Inside a robot's base, a 12-way cable socket has to be held so that a fitter can push its plug home through a side window. The bracket sits on a milled pad 14 mm wide, with two M4 threads 16 mm apart. From the midpoint between them, the socket's axis runs 16 mm above the pad, square to the line of screws, and the plug lies over the screws. The socket is 19 x 8.6 mm, or 22.8 mm wide across its two snap ears, which lock behind a 2 mm panel. The only load is a hand's push and pull on the plug. The base is dry inside, and 200 brackets are needed a year.

The ears want a 2 mm panel square to the pad, so the bracket is an angle of 2 mm DC01, laser-cut, bent once and zinc-plated.

The cut-out is 23.1 x 8.9 mm, 0.3 over the socket each way. The flange is 32 mm wide and 26 high, which leaves 4.4 mm of steel beside the opening and 5.5 above it. Its inner face stands 9 mm from the screws. The 2 mm bend ends 7 mm from them, so the M4 heads, 3.5 mm in radius, bear on flat metal.

The heads reach 6 mm above the pad and the plug's underside lies at 11.7, so the plug passes over them. The screws go in before the socket does. Outer corners are rounded to 3 mm, because hands and wires pass close by.

The model, in FreeCAD:

```python
"""Socket bracket. An angle whose flange takes the snap-in socket, with the plug's latch on the side away from the pad."""

import math
import FreeCAD as App
import Part
from FreeCAD import Vector

BEND_R = 2
THREADS = {3: (0.5, 3.4), 4: (0.7, 4.5), 5: (0.8, 5.5), 12: (1.75, 13.5)}
SOCKET_BRACKET = dict(t=2, w=32, corner=3, screws=16, heel=7, flange=9, h=26, socket=16)  # holds the harness's socket in the base
CRIMP = dict(w=19, h=8.6, arm=0.9)  # nylon housings, 12 ways at 3 mm


def clear(m):
    return THREADS[m][1] / 2


SOCKET_SCREWS = [(0, side * SOCKET_BRACKET["screws"] / 2) for side in (-1, 1)]
SOCKET_FACE = Vector(SOCKET_BRACKET["flange"], 0, SOCKET_BRACKET["socket"])
CRIMP_EARS = CRIMP["w"] + 2 * (1 + CRIMP["arm"])
CRIMP_CUTOUT = (CRIMP_EARS + 0.3, CRIMP["h"] + 0.3)


def bent_strip(heel, flange, h, thickness, y):
    """The section of a sheet, with its bend."""
    outer_r = BEND_R + thickness
    cx, cz = flange - BEND_R, outer_r
    s = math.sqrt(0.5)

    def at(x, z):
        return Vector(x, y, z)

    outer = Part.Arc(at(cx, 0), at(cx + outer_r * s, cz - outer_r * s), at(cx + outer_r, cz))
    inner = Part.Arc(at(flange, cz), at(cx + BEND_R * s, cz - BEND_R * s), at(cx, thickness))
    return Part.Face(Part.Wire([
        Part.makeLine(at(-heel, 0), at(cx, 0)),
        outer.toShape(),
        Part.makeLine(at(flange + thickness, cz), at(flange + thickness, h)),
        Part.makeLine(at(flange + thickness, h), at(flange, h)),
        Part.makeLine(at(flange, h), at(flange, cz)),
        inner.toShape(),
        Part.makeLine(at(cx, thickness), at(-heel, thickness)),
        Part.makeLine(at(-heel, thickness), at(-heel, 0)),
    ]))


bracket = SOCKET_BRACKET
t, w = bracket["t"], bracket["w"]
angle = bent_strip(bracket["heel"], bracket["flange"], bracket["h"], t, -w / 2).extrude(Vector(0, w, 0))

# only the four outer corners have edges as long as the sheet is thick
corners = [e for e in angle.Edges if abs(e.Length - t) < 1e-4]
angle = angle.makeFillet(bracket["corner"], corners)

cuts = [Part.makeCylinder(clear(4), t, Vector(x, y, 0)) for x, y in SOCKET_SCREWS]
cutout_w, cutout_h = CRIMP_CUTOUT
cuts.append(Part.makeBox(t, cutout_w, cutout_h, SOCKET_FACE - Vector(0, cutout_w / 2, cutout_h / 2)))
angle = angle.cut(cuts)

result = angle
Part.show(result)
```
